- Lid of a toy robot's gear case. It also holds the motor and mounts the drive in the boot.
- Datum: wheel axle; u along the gear train, v across it, w from the case's rim towards motor and wheel.
- Case: oval, R12.4 at u 0 to R10.3 at u 29.5; 2 mm screws at u 21, v ±12.8.
- Axle: a 4 mm collar turns in the lid.
- Gear pins, 2 mm, at u 13 and 25, end at w 2.1.
- Motor at u 35: front face at w 1.5; can 20 mm across, 15 mm over its flats, 25 mm long; nose 6.15 x 1.7 mm. Its rear is held elsewhere.
- Boot bosses at w 0, u 38, v ±15.5, for 2 mm screws.
- The wheel, R17, turns beyond w 4; its 6.2 mm hub reaches w 3.3.
- When a child pushes the robot, the pin at u 13 presses with about 28 N.
- Lint must stay out. 200,000 a year.

Gear centres, motor and axle should be placed by one piece, so that their errors don't add up. I mould it in acetal, in which the steel collar can run without a bush.

The plate is 1.5 mm thick, which puts the motor's face where it belongs, and covers the whole case. The collar's bore is 4.15 mm and is nearly filled, so little lint gets past.

The pins need more depth than 1.5 mm. Two small seats on the wheel's side give 2.1 mm: 28 / (2 x 2.1) = 7 MPa. They end at w 3.1, which leaves 0.9 mm to the wheel.

A sleeve 10 mm long holds the can with 0.05 mm of play a side at the plate; its draft opens this to 0.15 mm at the mouth. Its flats stop the motor from turning, and the nose sits in a 6.25 mm hole. The motor therefore needs no screws at the front.

Rounded ears carry the screws for case and boot. Both rest at w 0, so the lid's inner face is one plane.

The part in CadQuery (millimetres):

```python
"""Motor plate. The lid of the gear case, with the motor's sleeve and the ears that are screwed to the boot.

The brief's u is y here, v is z, and w is 8 - x: the case's rim lies at x = 8, motor and wheel toward -x.
"""

import math
import cadquery as cq

WALL = 2.0
DRAFT = 1.0
RIB_DRAFT = 0.6
SMALL = dict(d=2.0, pilot=1.6, clear=2.2, boss=4.2, well=4.3)
BOOT_HALF = 21
PIN_D = 2
GEAR_PIN = 12
COLLAR_D = 4
BORE_PLAY = 0.15
MODULE = 0.5
STAGES = [(8, 32), (10, 38), (10, 42)]  # pinion and wheel teeth, from the motor down: 63.8 to 1
PLATE_X = 6.5
CASE_X = 8
CASE_FLOOR_X = 16.4
CASE_R, CASE_SCREW, DRIVE_SCREW = 12.4, (21, 12.8), (38, 15.5)
MOTOR_D = 20
MOTOR_FLATS = 15
MOTOR_NOSE = (6.15, 1.7)


def oval(plane, u0, r0, u1, r1):
    """Two circles on the u axis and the tangents between them."""
    s = (r0 - r1) / (u1 - u0)
    c = math.sqrt(1 - s * s)
    a, b = (u0 + r0 * s, r0 * c), (u1 + r1 * s, r1 * c)
    return (
        plane.moveTo(*a)
        .threePointArc((u0 - r0, 0), (a[0], -a[1]))
        .lineTo(b[0], -b[1])
        .threePointArc((u1 + r1, 0), b)
        .close()
    )


CENTRES = [MODULE * (pinion + wheel) / 2 for pinion, wheel in STAGES]
SECOND_GEAR_AT, FIRST_GEAR_AT, MOTOR_AT = CENTRES[2], CENTRES[2] + CENTRES[1], sum(CENTRES)  # from the axle, along the train
CASE_PAD_X = BOOT_HALF - WALL - 0.1
CASE_SCREWS = [(CASE_SCREW[0], s * CASE_SCREW[1]) for s in (1, -1)]
PINS, PIN_START = (FIRST_GEAR_AT, SECOND_GEAR_AT), CASE_PAD_X - 1 - GEAR_PIN


def motor_body(by, lean):
    """The motor's flatted round, grown by a margin, from the plate toward -x."""
    base = cq.Workplane("ZY", origin=(PLATE_X, MOTOR_AT, 0))
    barrel = base.circle(MOTOR_D / 2 + by).extrude(10, taper=lean)
    flats = base.rect(40, MOTOR_FLATS + 2 * by).extrude(10, taper=lean)
    return barrel.intersect(flats)


ears = [(DRIVE_SCREW[0], s * DRIVE_SCREW[1]) for s in (1, -1)]
plate_plane = cq.Workplane("YZ", origin=(PLATE_X, 0, 0))
piece = oval(plate_plane, 0, CASE_R, MOTOR_AT, CASE_R + 0.6).extrude(CASE_X - PLATE_X)
for y, z in (DRIVE_SCREW, CASE_SCREW):
    piece = piece.union(
        plate_plane.center(y, 0).rect(6, 2 * (z + 3)).extrude(CASE_X - PLATE_X).edges("|X").fillet(2.9)
    )

sleeve = motor_body(1.5, RIB_DRAFT).cut(motor_body(0.05, -RIB_DRAFT))
piece = piece.union(sleeve)

for y in PINS:
    boss = cq.Workplane("ZY", origin=(PLATE_X, y, 0)).circle(4.5 / 2).extrude(PLATE_X - PIN_START + 1, taper=DRAFT)
    piece = piece.union(boss)

pin_holes = (
    cq.Workplane("YZ", origin=(PIN_START - 0.05, 0, 0))
    .pushPoints([(y, 0) for y in PINS])
    .circle((PIN_D + 0.05) / 2)
    .extrude(CASE_FLOOR_X - PIN_START + 0.05)
)
piece = piece.cut(pin_holes)

holes = [((0, 0), COLLAR_D + BORE_PLAY), ((MOTOR_AT, 0), MOTOR_NOSE[0] + 0.1), *((at, SMALL["clear"]) for at in ears + CASE_SCREWS)]
for at, d in holes:
    piece = piece.cut(
        cq.Workplane("YZ", origin=(PLATE_X - 0.5, 0, 0)).moveTo(*at).circle(d / 2).extrude(CASE_X - PLATE_X + 1)
    )

result = piece
```
